We need the plain bearing for the free end of a worm shaft in a small gear motor. Measure everything from the shaft's end face, toward the worm. The steel journal is 6.00 mm across, and at 10.7 mm it starts to widen into the worm. The aluminium housing has a 9.00 mm bore from 0 to 8 mm, with a lead-in over the last 0.6 mm; beyond that it opens into the worm's trough, which is free round the shaft.

At rated load the journal presses with 63 N at 3,645 rpm, in either direction. In a jam it is about 430 N at standstill. Running play should end up near 0.03 mm, as the worm's mesh depends on it. No one will oil it later, and it sees -15 to 105 °C. We build 50,000 motors a year with one each.

It has to run for life without oiling, so I take sintered bronze, pressed, sized and filled with oil. The length is 10 mm, nearly all the room before the worm. That gives 63 / (6 x 10) = 1.05 MPa at 1.15 m/s, a pv of 1.2, which an oil-filled bush can bear. A jam adds pressure, about 7 MPa, but no speed.

The outside is 9.04 mm, a press of 0.04 in the housing's bore. Pressing closes the bore by about 0.025 mm, so I make it 6.055 and it ends at 6.03, which leaves the play asked for. The last 2 mm stand free in the trough.

All four edges have 0.3 mm chamfers that end in a flat land of 0.22 mm. Without the lands the punches would need feather edges, which break.

The part in FreeCAD (millimetres):

```python
"""Tip bush."""

import FreeCAD as App
import Part
from FreeCAD import Vector

RUNNING_PLAY = 0.03
BUSH_PRESS = 0.04
PRESSED_PLAY = RUNNING_PLAY + 0.025  # a bush's bore closes by that much as it is pressed in
TIP_D = 6
TIP_BUSH_D = 9
TIP_BUSH_LENGTH = 10


def turned(corners):
    """A solid of revolution about z, from the corners (r, z) of its section."""
    points = [Vector(r, 0, z) for r, z in corners]
    section = Part.Face(Part.makePolygon(points + points[:1]))
    return section.revolve(Vector(0, 0, 0), Vector(0, 0, 1), 360)


bore = TIP_D + PRESSED_PLAY
d = TIP_BUSH_D + BUSH_PRESS
length = TIP_BUSH_LENGTH
edge = 0.3
land = 0.22

inner, outer = bore / 2, d / 2
end = [(inner, edge), (inner + land, edge), (inner + land + edge, 0), (outer - land - edge, 0), (outer - land, edge), (outer, edge)]

result = turned(end + [(r, length - z) for r, z in reversed(end)])
Part.show(result)
```
